Holds a motor's rear bearing and carries its driver board. Depths run rearward from the barrel's end face; 5,000 a year, indoors.
- Barrel: 60 mm, register 52 H6 and 1.7 deep; six M2 threads on a 56 mm circle from 0°; 2 mm dowel on 55.6 mm at 105°, which stands out 7 and goes on into the cover.
- Stator: 50 mm, stands out up to 1.5; coils, 38 to 46 mm across, to 3.4, or 3.7 with the longest stack.
- Rotor, 5,600 rpm: 31.6 mm hub to 1.6, its 15 mm boss to 3.2; bearing 16 mm, 4.2 to 8.2, with a 0.75 mm high wave washer behind pushing 11 N; a 6 mm encoder magnet in the shaft's end, to 8.7, is read from the board.
- Board: face at 10.5, M2 holes on 24.2 mm at 0°, 120°, 240°; two bus sockets hang under it to 5.3, at 150° and 330°, from 16.8 mm radius outward.
- Passing through to the board: the motor's terminal block, 3.6 mm wide, on 42 mm from 40° to 80°; a 4.6 x 2.6 mm thermistor plug there at 280°; a flat cable at 225°, which runs from 25.65 mm radius at 1.5 to 24.1 mm at 5.1.
- Cover: 60 mm, seats at 4.5, bore 50.64; M2 screws on 54.4 mm at 30°, 90°, 210°, 270°.

The bearing must run true to the barrel, so the 16 mm seat and a 51.99 mm pilot are turned in one chucking, from 6061-T6 bar. The pilot centres the plate; its dowel hole is 2.1 mm and only clocks it. A 50.3 mm bore in the pilot clears the stator.

The coils sink into a ring channel that reaches to 3.9 mm, which clears them by 0.5 mm, or 0.2 mm with the longest stack, and leaves a 1.2 mm floor. Windows through that floor pass the terminal block and thermistor, and a slot at its outer edge passes the flat cable.

Behind the bearing a lip with a 13 mm throat backs the wave washer and leaves the shaft's magnet open to the board. The boss round the seat is 28 mm across and is milled away between the board's screws. Three posts remain, with 2 mm of wall round the bearing between them.

The rim is 4.5 mm thick. Notches 3 mm deep sink the M2 heads so that the cover can sit flat, and a 50.6 mm spigot centres it.

CAD program (FreeCAD, mm):

```python
"""Rear plate. z = 0 is the barrel's end face, and the rear is toward -z.

A name that ends in _AT is a depth behind the actuator's front face, which lies 38.5 ahead of the barrel's end face.
"""

import FreeCAD as App
import Part
from FreeCAD import Vector
from math import cos, radians, sin

OUTER_D = 60
REAR_PLATE_AT = 38.5
COVER_AT = 43
EDGE, LEAD_IN = 0.2, 0.3
RIM_PCD, RIM_SCREWS, NOTCH_W = 56, 6, 5
M2 = 2
M2_CLEAR = 2.4
PITCH = {1.6: 0.35, 2: 0.4, 2.5: 0.45, 3: 0.5}
DOWEL_PCD = 55.6
REAR_DOWEL_ANGLE = 105
COIL_ROOM_D = 47.4
STATOR_AT = 25.7
STACK = 14
STACK_PLAY = 0.3  # a stack may be one lamination long
TERMINAL_PCD, PHASE_ANGLES, THERMISTOR_ANGLE = 42, (80, 60, 40), 280
ROTOR_BEARING = (8, 16, 4)
REAR_BEARING_AT = 42.7
WAVE_FITTED = 0.75
PLATE_NOTCH_W, PLATE_NOTCH_DEPTH = 5.6, 3
PILOT_AT, PILOT_D, PILOT_BORE = 37, 51.99, 50.3  # close in the barrel's H6 register, clear of the stator
PLATE_DOWEL_HOLE_D = 2.1  # the pilot centres the plate and the dowel only clocks it
PLATE_FLOOR_AT, CHANNEL_AT, CHANNEL_IN_D, PLATE_BACK_AT, SPIGOT_D = 40.8, 42.4, 31, 43.6, 50.6
PLATE_BOSS_D, PLATE_BOSS_AT, PLATE_THROAT_D = 28, 48.1, 13
BOARD_POST_IN_D, BOARD_SCREW_PCD, BOARD_SCREW_ANGLES, BOARD_THREAD_DEPTH = 21.5, 24.2, (0, 120, 240), 4.2
POST_GAP_PCD, POST_GAP_W, POST_GAP_ANGLE = 26, 6, 23
TERMINAL_WINDOW_W, SLOT_W, THERMISTOR_SLOT_L, CABLE_SLOT_L, CABLE_SLOT_R = 4, 3, 5, 6, 24.8
COVER_SCREW_PCD = 54.4
COVER_SCREW_ANGLES = (30, 90, 210, 270)
BOARD_AT = 49
CABLE_ANGLE = 225
STATOR_END_AT = STATOR_AT + STACK
STACK_ROOM_AT = STATOR_END_AT + STACK_PLAY
SHAFT_END_AT = REAR_BEARING_AT + ROTOR_BEARING[2]
SEAT_END_AT = SHAFT_END_AT + WAVE_FITTED
FLIP = App.Placement(Vector(0, 0, 0), App.Rotation(Vector(1, 0, 0), 180))


def polar(radius, angle):
    return radius * cos(radians(angle)), radius * sin(radians(angle))


def spread(count, first=0):
    return [first + 360 * k / count for k in range(count)]


def on_circle(pcd, angles, z=0):
    """Places on a pitch circle, each with its x axis pointing outward."""
    return [App.Placement(Vector(*polar(pcd / 2, a), z), App.Rotation(Vector(0, 0, 1), a)) for a in angles]


def from_behind(pcd, angles, z):
    return [spot * FLIP for spot in on_circle(pcd, angles, z)]


def placed(shape, spots):
    return [shape.transformed(spot.toMatrix()) for spot in spots]


def dowel_hole(d, depth=None):
    """A reamed hole with a lead-in, from the origin toward -z."""
    down = Vector(0, 0, -1)
    hole = Part.makeCylinder(d / 2, depth or OUTER_D, Vector(0, 0, 0), down)
    return hole.fuse(Part.makeCone(d / 2 + EDGE, d / 2, EDGE, Vector(0, 0, 0), down))


def tapped_hole(d, depth=None):
    """A thread with a chamfered mouth; a blind one is drilled two pitches deeper."""
    hole = dowel_hole(d, depth)
    if depth:
        hole = hole.fuse(Part.makeCylinder((d - PITCH[d]) / 2, depth + 2 * PITCH[d], Vector(0, 0, 0), Vector(0, 0, -1)))
    return hole


def half_section(corners, front=0):
    """The face of a turned piece, from corners (diameter, depth), with a chamfer as a third size."""
    ends = [Vector(d / 2, 0, front - depth) for d, depth, *_ in corners]
    points = []
    for i, (_, _, *size) in enumerate(corners):
        if size:
            for other in (ends[i - 1], ends[(i + 1) % len(ends)]):
                side = other - ends[i]
                points.append(ends[i] + side * (size[0] / side.Length))
        else:
            points.append(ends[i])
    return Part.Face(Part.makePolygon(points + [points[0]]))


def slot_face(length, width):
    """A straight round-ended slot along x, centred on the origin."""
    x, y = (length - width) / 2, width / 2
    return Part.Face(Part.Wire([
        Part.makeLine(Vector(-x, -y, 0), Vector(x, -y, 0)),
        Part.Arc(Vector(x, -y, 0), Vector(x + y, 0, 0), Vector(x, y, 0)).toShape(),
        Part.makeLine(Vector(x, y, 0), Vector(-x, y, 0)),
        Part.Arc(Vector(-x, y, 0), Vector(-x - y, 0, 0), Vector(-x, -y, 0)).toShape()]))


def notch_faces(z, width=NOTCH_W):
    """Screw-head notches that open to the rim."""
    return placed(slot_face(2 * width, width), on_circle(RIM_PCD - NOTCH_W + 2 * width, spread(RIM_SCREWS), z))


def arc_slot_face(z, radius, start, arc, width):
    """A round-ended slot that follows a circle about the axis."""
    def at(r, a):
        return Vector(*polar(r, a), z)

    inner, outer, middle, end = radius - width / 2, radius + width / 2, start + arc / 2, start + arc
    end_tip = at(radius, end) + Vector(*polar(width / 2, end + 90), 0)
    start_tip = at(radius, start) + Vector(*polar(width / 2, start - 90), 0)
    return Part.Face(Part.Wire([
        Part.Arc(at(outer, start), at(outer, middle), at(outer, end)).toShape(),
        Part.Arc(at(outer, end), end_tip, at(inner, end)).toShape(),
        Part.Arc(at(inner, end), at(inner, middle), at(inner, start)).toShape(),
        Part.Arc(at(inner, start), start_tip, at(outer, start)).toShape()]))


def cross_slot_face(z, radius, angle, length, width):
    """A straight round-ended slot, square to the radius."""
    spot = App.Placement(Vector(*polar(radius, angle), z), App.Rotation(Vector(0, 0, 1), angle + 90))
    return slot_face(length, width).transformed(spot.toMatrix())


def terminal_face(z, width):
    return arc_slot_face(z, TERMINAL_PCD / 2, min(PHASE_ANGLES), max(PHASE_ANGLES) - min(PHASE_ANGLES), width)


def z(depth):
    return REAR_PLATE_AT - depth


gap = 360 / len(BOARD_SCREW_ANGLES) - 2 * POST_GAP_ANGLE
plate = half_section([
    (PILOT_BORE, PILOT_AT), (PILOT_D, PILOT_AT, LEAD_IN), (PILOT_D, REAR_PLATE_AT), (OUTER_D, REAR_PLATE_AT, LEAD_IN), (OUTER_D, COVER_AT, EDGE), (SPIGOT_D, COVER_AT),
    (SPIGOT_D, PLATE_BACK_AT, EDGE), (PLATE_BOSS_D, PLATE_BACK_AT), (PLATE_BOSS_D, BOARD_AT), (BOARD_POST_IN_D, BOARD_AT),
    (BOARD_POST_IN_D, PLATE_BOSS_AT), (PLATE_THROAT_D, PLATE_BOSS_AT), (PLATE_THROAT_D, SEAT_END_AT), (ROTOR_BEARING[1], SEAT_END_AT),
    (ROTOR_BEARING[1], PLATE_FLOOR_AT, LEAD_IN), (CHANNEL_IN_D, PLATE_FLOOR_AT), (CHANNEL_IN_D, CHANNEL_AT), (COIL_ROOM_D, CHANNEL_AT),
    (COIL_ROOM_D, STACK_ROOM_AT), (PILOT_BORE, STACK_ROOM_AT)], REAR_PLATE_AT).revolve(Vector(0, 0, 0), Vector(0, 0, 1), 360)

cuts = []
for angle in BOARD_SCREW_ANGLES:
    post_gap = arc_slot_face(z(BOARD_AT), POST_GAP_PCD / 2, angle + POST_GAP_ANGLE, gap, POST_GAP_W)
    cuts.append(post_gap.extrude(Vector(0, 0, BOARD_AT - PLATE_BACK_AT)))
for notch in notch_faces(z(COVER_AT), PLATE_NOTCH_W):
    cuts.append(notch.extrude(Vector(0, 0, PLATE_NOTCH_DEPTH)))
rim_hole = Part.makeCylinder(M2_CLEAR / 2, OUTER_D, Vector(0, 0, -OUTER_D / 2))
cuts += placed(rim_hole, on_circle(RIM_PCD, spread(RIM_SCREWS)))
cuts += placed(tapped_hole(M2), from_behind(COVER_SCREW_PCD, COVER_SCREW_ANGLES, z(COVER_AT)))
cuts += placed(dowel_hole(PLATE_DOWEL_HOLE_D), on_circle(DOWEL_PCD, [REAR_DOWEL_ANGLE]))
cuts += placed(tapped_hole(M2, BOARD_THREAD_DEPTH), from_behind(BOARD_SCREW_PCD, BOARD_SCREW_ANGLES, z(BOARD_AT)))
for window in (terminal_face(z(PILOT_AT), TERMINAL_WINDOW_W), cross_slot_face(z(PILOT_AT), TERMINAL_PCD / 2, THERMISTOR_ANGLE, THERMISTOR_SLOT_L, SLOT_W),
               cross_slot_face(z(PILOT_AT), CABLE_SLOT_R, CABLE_ANGLE, CABLE_SLOT_L, SLOT_W)):
    cuts.append(window.extrude(Vector(0, 0, PILOT_AT - PLATE_BACK_AT)))

for tool in cuts:
    plate = plate.cut(tool)

result = plate.removeSplitter()
Part.show(result)
```
